A lidar 100 mm in diameter and 109 mm high has to be fixed to the top of a post measuring 50 mm across and 20 mm fore and aft, centred under it. The post has two M6 threads 16 mm to each side of the axis. The lidar has a flat base, to stand no more than 8 mm above the post's end, with four M4 threads 8 mm deep on a 76 mm circle, at 45 degrees to straight ahead. Its cable, with a 5 mm jacket, leaves downward 28 mm behind the axis. A cover with a 101 mm opening is lowered over the mounted lidar, so nothing may stand out beyond the lidar's side. Expect a 200 N grab at the lidar's top, outdoors, and 100 sets a year.

This is a flat disc, laser-cut from 6 mm 6061 plate, with its small holes drilled in a jig. At 96 mm it stays 2 mm inside the lidar's edge all round, so the cover slides past.

The lidar sits flat on the disc, so the two M6 screws into the post are countersunk. Their heads take about 3.5 of the 6 mm. The lidar's four screws come from below, outside the post's outline, where a key reaches them. A 16 mm hole passes the cable.

The grab gives 200 x 0.109 = 21.8 N m. Fore and aft, the lidar's screws are 53.7 mm apart, so one pair pulls with 406 N. On that side only the M6 pair holds the disc down, 26.9 mm away on the axis. That is 10.9 N m on a section 6 mm thick and 96 mm wide, less two countersinks of 13.5 mm, or 26 MPa. At the post's end the grab's lever is 115 mm, so the M6 pair takes 2.3 kN in all.

The model, in build123d:

```python
"""Lidar plate, drawn where it sits in the whole machine: the lidar's axis stands at x = 0, y = LIDAR_Y, its base at z = LIDAR_Z, and straight ahead is -y."""

from build123d import *

SIDES = (-1, 1)
LIDAR_Y = -337
LIDAR_D = 100
LIDAR_Z = 715
LIDAR_PCD = 76
LIDAR_PLATE_T = 6
LIDAR_LEAD_Y = -309
CLEAR = {3: 3.4, 4: 4.5, 5: 5.5, 6: 6.6, 8: 9, 12: 12.5}
SINK = {4: 9, 6: 13.5}
X, Y, Z = Vector(1, 0, 0), Vector(0, 1, 0), Vector(0, 0, 1)
DOWN = (Align.CENTER, Align.CENTER, Align.MAX)
CUT = Mode.SUBTRACT


def seat(x, y, z, out):
    """The place of a screw, rivet or sensor whose head looks along out."""
    return Plane((x, y, z), x_dir=Y if abs(out.X) > 0.9 else X, z_dir=out).location


PLATE_SCREWS = [seat(s * 16, LIDAR_Y, LIDAR_Z, Z) for s in SIDES]
LIDAR_HOLES = [Rot(0, 0, 45 + 90 * k) * seat(LIDAR_PCD / 2, 0, 0, -Z) for k in range(4)]
LIDAR_SCREWS = [Pos(0, LIDAR_Y, LIDAR_Z - LIDAR_PLATE_T) * hole for hole in LIDAR_HOLES]


def holes(places, d, depth=8, start=0, mode=CUT):
    with Locations(*(place * Pos(0, 0, -start) for place in places)):
        Cylinder(d / 2, depth, align=DOWN, mode=mode)


with BuildPart() as plate:
    with BuildSketch(Plane((0, LIDAR_Y, LIDAR_Z))):
        Circle(LIDAR_D / 2 - 2)
        with Locations((0, LIDAR_LEAD_Y - LIDAR_Y)):
            Circle(8, mode=CUT)
    extrude(amount=-LIDAR_PLATE_T)
    holes(LIDAR_SCREWS, CLEAR[4])
    with Locations(*PLATE_SCREWS):
        CounterSinkHole(CLEAR[6] / 2, SINK[6] / 2, counter_sink_angle=90)

result = plate.part
```
